Design the housing of a powered water joint; at two per monitor we need 2,000 a year. Datum: rotor axis, z = 0 at the inlet face.

- Cover below: plate to z = 5, 130 across, 103 pilot to z = 9.5, four M5 on a 118 circle.
- Bearing 70 x 90 x 10 at z 86 to 96: 2.7 kN toward the outlet, 2.7 kN sideways.
- Rotor head, 100.3 across, turning at z 100 to 107.5.
- Inside: a 91 wheel, and a stop ring at z 77 to 84.5, radius 45 with lugs to 50. Stop the lugs at +y, against 4.2 kN.
- Worm along x at y = -54, z = 62. Bearings: 30 across at x -52.5 to -36, 26 across at x 22.5 to 40; thrust 3.3 kN either way. A 26 plug closes the far end.
- Gearmotor: 70 square, face at x = -57, centred on y = -39, z = 62, M5 on a 58 square. Its boss, 30 across and 3 long, enters the barrel on the worm's axis.
- Two conduit clips beside it on the same face: M5 at y = 4, z = 33 and 91.

It holds grease, and stands in spray and salt.

Drum, worm barrel and motor pad meet at odd offsets, so I cast them as one piece in 304 by the lost-wax process and machine the seats, joint faces and threads.

The drum is 108 outside and 102 inside, a 3 mm wall. It thickens to 9 mm round the bearing. A lip of 84 bore and 3.5 mm thickness above the bearing takes the axial thrust.

The barrel is 36 across, which leaves 3 mm round the larger worm bearing. Its axis lies on the drum's outer surface, so the worm's bore breaks into the cavity and the worm reaches the wheel. Circlip grooves at both ends take the worm's thrust. Both worm seats are bored in one set-up to stay in line.

The stop is a cast lug, 10 degrees wide, reaching in to radius 46. It clears the ring's body by 1 mm and catches 4 mm of its lugs. At 4.2 kN its root, about 8.9 x 8 mm, sees 59 MPa in shear.

An M6 hole at the worm's middle, opposite the mesh, takes a grease nipple, and a radial M5 locks the plug.

Two of the pad's M5 holes, at z = 33, y = -10 and y = 4, run through into the cavity: the metal there is 7.0 and 6.2 mm deep, and the blind hole that I use at z = 91 takes 9 mm. Dry threads would let grease out and salt water in, so I have these two screws, one of the gearmotor's and one clip's, set in thread sealant. It must be renewed whenever they are taken out.

The part in build123d (millimetres):

```python
"""Swivel housing."""

from functools import cache
from math import cos, radians
from build123d import *

UP = (Align.CENTER, Align.CENTER, Align.MIN)
DOWN = (Align.CENTER, Align.CENTER, Align.MAX)
CUT = Mode.SUBTRACT
DRUM_D, DRUM_TOP, DRUM_FILLET = 108, 107, 2
CAVITY_D, PILOT_D = 102, 103
RIM_D, RIM_T, RIM_PCD, RIM_SCREWS = 130, 5, 118, 4
EDGE_BREAK = 0.4  # on the housing's rim, top and motor pad
BARREL_R, BARREL_END, BARREL_FILLET, BARREL_EDGE, PAD_FILLET = 18, 53.5, 2.5, 1.5, 1.8
WORM_OFFSET, WORM_Z = 54, 62
PAD_X, PAD_T, PAD_TOP, PAD_R = -57, 5, 10, 4
NIPPLE_SEAT = 17.7
NIPPLE_FACE_D = 10.5
LOCK_X = 48.5
CLIP_Y = 4
UPPER_BEARING, UPPER_Z = (70, 90, 10), 86  # 6814
MOTOR_BEARING, END_BEARING = (17, 30, 7), (10, 26, 8)  # 6903 and 6000, for the worm's radial load only
MOTOR_THRUST = (17, 30, 9)
END_THRUST = (12, 26, 9)
WORM_SHIM_T = 0.5
LIP_D, LIP_TOP, RECESS_D, WORM_ROOM_D = 84, 99.5, 100.7, 28
LUG_R, LUG_Z, LUG_ANGLE = 46, 76, 10  # travel stop cast in the drum
SEAT_FIT = 0.03
MODULE = 1.5
TEETH = 57
LEAD_ANGLE = 3.9
WHEEL_PITCH_D = MODULE * TEETH / cos(radians(LEAD_ANGLE))
WORM_PITCH_D = 2 * WORM_OFFSET - WHEEL_PITCH_D
WORM_D = WORM_PITCH_D + 2 * MODULE
WORM_START = -52.5
END_BEARING_X = 32
BORE_CLIP_GROOVE_W = 1.3
DRIVE_CLIP_D = 31.4
END_CLIP_D = 27.2
END_CLIP_X = END_BEARING_X + END_BEARING[2]
PAD_SEAL_D, PAD_SEAL_DEPTH = 33.8, 1.15  # for a 1.5 cord round the gearhead's boss
GEAR_SIDE = 70
GEAR_HOLES = 58
GEAR_OFFSET = 15
MOTOR_Y = GEAR_OFFSET - WORM_OFFSET


def chamfered(outline):
    """(radius, z) corners of a turned outline given as (diameter, z) or (diameter, z, chamfer)."""
    corners, points = [Vector(p[0] / 2, p[1]) for p in outline], []
    for k, (corner, given) in enumerate(zip(corners, outline)):
        neighbours = (corners[k - 1], corners[(k + 1) % len(corners)])
        points += [corner + (n - corner).normalized() * given[2] for n in neighbours] if len(given) > 2 else [corner]
    return [(p.X, p.Y) for p in points]


def turned(outside, inside=None):
    """Half section of a turned piece. Both outlines run toward +z; a solid piece has no inside."""
    inside = inside or [(0, outside[0][1]), (0, outside[-1][1])]
    with BuildSketch(Plane.XZ) as section:
        Polygon(*chamfered(outside + inside[::-1]), align=None)
    return section.sketch


def band(d0, d1, z0, z1):
    """Half section of a plain ring or groove."""
    return turned([(max(d0, d1), z0), (max(d0, d1), z1)], [(min(d0, d1), z0), (min(d0, d1), z1)])


def sector(r0, r1, a0, a1):
    with BuildSketch() as sketch:
        with BuildLine():
            outer = CenterArc((0, 0), r1, a0, a1 - a0)
            inner = CenterArc((0, 0), r0, a0, a1 - a0)
            Line(inner @ 0, outer @ 0)
            Line(inner @ 1, outer @ 1)
        make_face()
    return sketch.sketch


def drilled(d, thread, depth):
    """Half section of a blind hole from z = 0 down: threaded at d, then the tap drill and its point."""
    core = TAP_DRILL[d]
    return turned([(0.01, -depth - 0.18 * core), (core, -depth), (core, -thread), (d, -thread), (d, 0)])


TAP_DRILL = {4: 3.3, 5: 4.2, 6: 5, 8: 6.8}
WORM_PLANE = Plane((0, -WORM_OFFSET, WORM_Z), x_dir=(0, 1, 0), z_dir=(1, 0, 0))
MOTOR_PLANE = Plane((0, MOTOR_Y, WORM_Z), x_dir=(0, 1, 0), z_dir=(1, 0, 0))
BARREL_PLANE = Plane((0, -WORM_OFFSET, WORM_Z), x_dir=(1, 0, 0), z_dir=(0, -1, 0))
PAD_ROWS = [WORM_Z + side * GEAR_HOLES / 2 for side in (-1, 1)]
MOTOR_HOLES = [(MOTOR_Y + side * GEAR_HOLES / 2, z) for side in (-1, 1) for z in PAD_ROWS]
CLIP_HOLES = [(CLIP_Y, z) for z in PAD_ROWS]
PAD_THREAD, PAD_DRILL = 6.5, 8.2
UPPER_TOP = UPPER_Z + UPPER_BEARING[2]
SEAT_Z = UPPER_Z + 1
MOTOR_BEARING_END = WORM_START + MOTOR_BEARING[2]
MOTOR_SHOULDER = MOTOR_BEARING_END + WORM_SHIM_T + MOTOR_THRUST[2]
END_SHOULDER = END_BEARING_X - WORM_SHIM_T - END_THRUST[2]


def pad_hole_is_blind(y, z):
    return z > SEAT_Z and y > MOTOR_Y


def housing_outside(stock=0):
    """Drum, rim, worm barrel and motor pad, solid; stock is added on the faces that are machined, and the cast chamfers run on through it."""
    with BuildPart() as body:
        with BuildSketch(WORM_PLANE.offset(PAD_X + PAD_T)):
            Circle(BARREL_R)
            Rectangle(WORM_OFFSET, 2 * BARREL_R, align=(Align.MIN, Align.CENTER))
        extrude(amount=BARREL_END - PAD_X - PAD_T)
        fillet(body.edges().group_by(Axis.X)[-1].sort_by(Axis.Y)[:-1], BARREL_EDGE)
        with BuildSketch(MOTOR_PLANE.offset(PAD_X - stock)):
            with Locations((-GEAR_SIDE / 2, 0)):
                RectangleRounded(PAD_TOP - MOTOR_Y + GEAR_SIDE / 2, GEAR_SIDE, PAD_R, align=(Align.MIN, Align.CENTER))
        extrude(amount=PAD_T + stock)
        chamfer(body.edges().group_by(Axis.X)[0], EDGE_BREAK + stock)
        pad_back = body.faces().filter_by(Axis.X).sort_by(Axis.X)[1]
        fillet(pad_back.inner_wires()[0].edges().sort_by(Axis.Y)[:-1], PAD_FILLET)
        with BuildSketch(Plane.XZ) as section:
            Polygon((0, RIM_T - stock), (RIM_D / 2 + stock, RIM_T - stock), (RIM_D / 2 + stock, 2 * RIM_T), (DRUM_D / 2, 2 * RIM_T),
                    (DRUM_D / 2, DRUM_TOP + stock), (0, DRUM_TOP + stock), align=None)
            fillet(section.vertices().sort_by_distance((DRUM_D / 2, 2 * RIM_T))[0], DRUM_FILLET)
            corners = [(RIM_D / 2, RIM_T), (RIM_D / 2, 2 * RIM_T), (DRUM_D / 2, DRUM_TOP)]
            chamfer([section.vertices().sort_by_distance(at)[0] for at in corners], EDGE_BREAK + stock)
        revolve(axis=Axis.Z)
        add(barrel_blend())
    return body.part


def barrel_blend():
    """The cast fillets where the barrel's web runs into the drum."""
    r, f = DRUM_D / 2, BARREL_FILLET
    low, high = WORM_Z - BARREL_R, WORM_Z + BARREL_R
    with BuildPart() as blend:
        with BuildSketch(Plane.XZ):
            with BuildLine():
                below = RadiusArc((r - 0.2, low - f), (r + f, low + 0.3), f + 1)
                above = RadiusArc((r + f, high - 0.3), (r - 0.2, high + f), f + 1)
                Line(below @ 1, above @ 0)
                Line(above @ 1, below @ 0)
            make_face()
        revolve(axis=Axis.Z)
        with Locations((PAD_X + PAD_T, 0, WORM_Z)):
            Box(BARREL_END - BARREL_EDGE - 0.5 - PAD_X - PAD_T, DRUM_D, DRUM_D, align=(Align.MIN, Align.MAX, Align.CENTER), mode=Mode.INTERSECT)
    return blend.part


def housing_bore(stock=0):
    """The bore from the inlet to the top, as (diameter, z)."""
    seat, lip, recess = (d - 2 * stock for d in (UPPER_BEARING[1] - SEAT_FIT, LIP_D, RECESS_D))
    pilot = [(CAVITY_D, 0)] if stock else [(PILOT_D + 1, RIM_T), (PILOT_D, RIM_T + 0.5), (PILOT_D, 2 * RIM_T), (CAVITY_D, 2 * RIM_T + 0.5)]
    lead_in = [(seat, SEAT_Z)] if stock else [(seat + 1, SEAT_Z), (seat, SEAT_Z + 0.5)]
    top = [(recess, DRUM_TOP + stock)] if stock else [(recess, DRUM_TOP - 1.2), (recess + 1, DRUM_TOP)]
    return [*pilot, (CAVITY_D, SEAT_Z - 3), (CAVITY_D - 6, SEAT_Z), *lead_in, (seat, UPPER_TOP - stock), (lip, UPPER_TOP - stock),
            (lip, LIP_TOP + stock), (recess, LIP_TOP + stock), *top]


def stop_lug():
    with BuildPart() as lug:
        extrude(Plane.XY.offset(LUG_Z) * sector(LUG_R, CAVITY_D / 2 + 1, 90 - LUG_ANGLE / 2, 90 + LUG_ANGLE / 2), SEAT_Z + 1 - LUG_Z)
    return lug.part


DRIVE_SEAT_END, END_SEAT_START = MOTOR_SHOULDER + 1, END_SHOULDER + 5
RACE_RELIEF = (MOTOR_THRUST[1] + 1, DRIVE_SEAT_END - 6, DRIVE_SEAT_END)  # the thrust bearing's shaft washer turns in it
WORM_GROOVES = [(DRIVE_CLIP_D, WORM_START - BORE_CLIP_GROOVE_W, WORM_START), (END_CLIP_D, END_CLIP_X, END_CLIP_X + BORE_CLIP_GROOVE_W)]
WORM_BORE = [(PAD_SEAL_D, PAD_X), (PAD_SEAL_D, PAD_X + PAD_SEAL_DEPTH), (MOTOR_BEARING[1], PAD_X + PAD_SEAL_DEPTH, 0.3), (MOTOR_BEARING[1], DRIVE_SEAT_END), (WORM_ROOM_D, DRIVE_SEAT_END),
             (WORM_ROOM_D, END_SEAT_START), (END_BEARING[1], END_SEAT_START), (END_BEARING[1], BARREL_END - 0.5), (END_BEARING[1] + 1, BARREL_END)]


@cache
def make_swivel_housing():
    with BuildPart() as housing:
        add(housing_outside())
        revolve(turned(housing_bore()), Axis.Z, mode=CUT)
        add(stop_lug())
        for section in (turned(WORM_BORE), *[band(WORM_D - 1, *groove) for groove in (*WORM_GROOVES, RACE_RELIEF)]):
            revolve(WORM_PLANE * section, Axis(WORM_PLANE.origin, (1, 0, 0)), mode=CUT)
        with Locations((0, 0, RIM_T)), PolarLocations(RIM_PCD / 2, RIM_SCREWS):
            Cylinder(5 / 2, RIM_T, align=UP, mode=CUT)
        for y, z in MOTOR_HOLES + CLIP_HOLES:
            mouth = Plane((PAD_X, y, z), z_dir=(-1, 0, 0))
            if pad_hole_is_blind(y, z):
                revolve(mouth * drilled(5, PAD_THREAD, PAD_DRILL), Axis(mouth.origin, mouth.z_dir), mode=CUT)
            else:
                with Locations(mouth):
                    Cylinder(5 / 2, PAD_DRILL, align=DOWN, mode=CUT)  # at z = 33, y = -10 and 4, it opens into the cavity: screws in thread sealant
        with Locations(BARREL_PLANE):
            Cylinder(6 / 2, BARREL_R, align=UP, mode=CUT)  # grease nipple
            with Locations((0, 0, NIPPLE_SEAT)):
                Cylinder(NIPPLE_FACE_D / 2, 1, align=UP, mode=CUT)
            with Locations((LOCK_X, 0)):
                Cylinder(5 / 2, BARREL_R + 1, align=UP, mode=CUT)  # the plug's lock screw
    return housing.part


result = make_swivel_housing()
```
